- The part holds one motor of a racing quadcopter. Four identical ones meet at 90° in the middle, and a spare must fit any corner.
- Datum: craft centre, x outward. The motor axis is at x = 112.5 mm. Motors are 28 mm across, with four M3 screws at 45° to x, two on a 16 mm circle and two on a 19 mm one, and a shaft end up to 7 mm across.
- Two flat plates grip the inner end out to x = 30. One M3 screw passes through at x = 21.6; another M3 screw stands at x = 0.
- A 5 mm post stands at x = 26.5, 8.8 mm off the axis, on the left or the right depending on the corner. With its own screw out, the part must slide outward past it while the other three stay.
- Loads at the motor: 11 N thrust; in a crash, 100 N upward or sideways. It mustn't swing round its screw.
- 12 g at most.
- 8,000 a year, used outdoors.

The upward crash load decides the thickness. At the screw hole the moment is 100 x 90.9 = 9,090 N mm. With 5 mm sheet and 8.0 mm of width left beside the hole, that gives 273 MPa. Carbon fibre in epoxy rated at 600 MPa carries it at about 10 g; aluminium of this shape would weigh 18 g.

One screw can't stop a sideways swing, so the root ends square with one corner rebated. Each root's full corner sits in the next one's rebate, with 0.05 mm of play. All these faces run along or across the arm, so it still slides out. The root is 12 mm wide and passes the post with 0.34 mm to spare.

The screw hole is reamed to 3.05 mm to act as a dowel hole, in the same set-up as the lock. The shank tapers to about 8 mm. Four radial slots take both motor circles, round an 8 mm shaft relief. The tip reaches 132.4 mm, 6 mm beyond the motor, so a knock along the arm lands on it before the motor.

Routing leaves sharp rims, which can cut hands and the motor's wires, so they are broken by 0.2 mm on both faces. The break is cut but not drawn. It leaves 4.6 mm of the 5 mm height bearing in the lock.

CAD program (build123d, mm):

```python
"""Arm. Along x from the centre of the frame."""

import math
from build123d import *

MOTOR_DIAGONAL = 225
ARM_T = 5
EDGE_BREAK = 0.2  # on the routed rims, both faces, for hands and wires; cut but not drawn
M3_CLEAR = 3.2
M3_CLOSE = 3.05  # reamed in the arm, so that its one screw also serves as a dowel
LARGE_STACK = 30.5
MOTOR_R = MOTOR_DIAGONAL / 2
MOTOR_SPANS = (16, 19)
MOTOR_SLOT_W = M3_CLEAR
SHAFT_RELIEF_D = 8
TIP_HOLE = ((12, 2.6), (14, 1.9))  # egg-shaped: two circles, each beyond the motor axis and with its radius
SHANK_HALF_W = 4.1
ARM_REACH = 132.4
ROOT_HALF_W = 6  # passes the post on the way out
ROOT_EYE = 3.6  # the square that the four ends leave round the centre screw, which they never touch
ROOT_PLAY = 0.05  # at each face; with the screws' play an arm can turn 0.4 degrees, 0.6 mm at the motor
REBATE_R, ROOT_CORNER_R, ROOT_LEAD_R = 1.3, 1.5, 0.5
ARM_SIDE = [
    (68, SHANK_HALF_W, 1000), (96, SHANK_HALF_W, 15),  # shank
    (105.1, 11.4, 4.5), (113, 7.8, 10), (119.3, 10.5, 3.8),  # two lobes
    (125, 6.8, 12), (ARM_REACH, 3.8, 5.5),  # tip
]


def across_x(corners):
    """The same corners on the other side of the x axis, in the opposite order."""
    return [(x, -y, r) for x, y, r in reversed(corners) if y]


def rounded(corners):
    """A face inside straight edges, each corner with its own radius."""
    with BuildSketch() as sketch:
        with BuildLine():
            Polyline([(x, y) for x, y, _ in corners], close=True)
        make_face()
        for x, y, radius in corners:
            if radius:
                fillet(sketch.vertices().sort_by_distance((x, y, 0))[0], radius)
    face = sketch.face()
    return face if face.normal_at().Z > 0 else -face


end, shoulder, cheek = ROOT_EYE / 2 + ROOT_PLAY, ROOT_HALF_W + ROOT_PLAY, -ROOT_EYE / 2
rebate = [(shoulder, -ROOT_HALF_W, ROOT_LEAD_R), (shoulder, cheek, REBATE_R), (end, cheek, ROOT_LEAD_R)]
full_corner = [(end, ROOT_HALF_W, ROOT_CORNER_R), (shoulder, ROOT_HALF_W, 0)]
outline = rounded(rebate + full_corner + ARM_SIDE + across_x(ARM_SIDE))
(near, near_r), (far, far_r) = TIP_HOLE
flank = math.asin((near_r - far_r) / (far - near))
inner, outer = MOTOR_SPANS
with BuildPart() as arm:
    with BuildSketch():
        add(outline)
    extrude(amount=ARM_T)
    with BuildSketch():
        with Locations((MOTOR_R, 0)):
            Circle(SHAFT_RELIEF_D / 2)
            with PolarLocations((inner + outer) / 4, 4, start_angle=45):
                SlotCenterToCenter((outer - inner) / 2, MOTOR_SLOT_W)
    extrude(amount=ARM_T, mode=Mode.SUBTRACT)
    with BuildSketch(Plane.XY.shift_origin((MOTOR_R, 0, 0))):
        with BuildLine():
            a, b = ((x + r * math.sin(flank), r * math.cos(flank)) for x, r in TIP_HOLE)
            Line(a, b)
            ThreePointArc(b, (far + far_r, 0), (b[0], -b[1]))
            Line((b[0], -b[1]), (a[0], -a[1]))
            ThreePointArc((a[0], -a[1]), (near - near_r, 0), a)
        make_face()
    extrude(amount=ARM_T, both=True, mode=Mode.SUBTRACT)
    with Locations((LARGE_STACK / math.sqrt(2), 0)):
        Hole(M3_CLOSE / 2)

result = arm.part
```
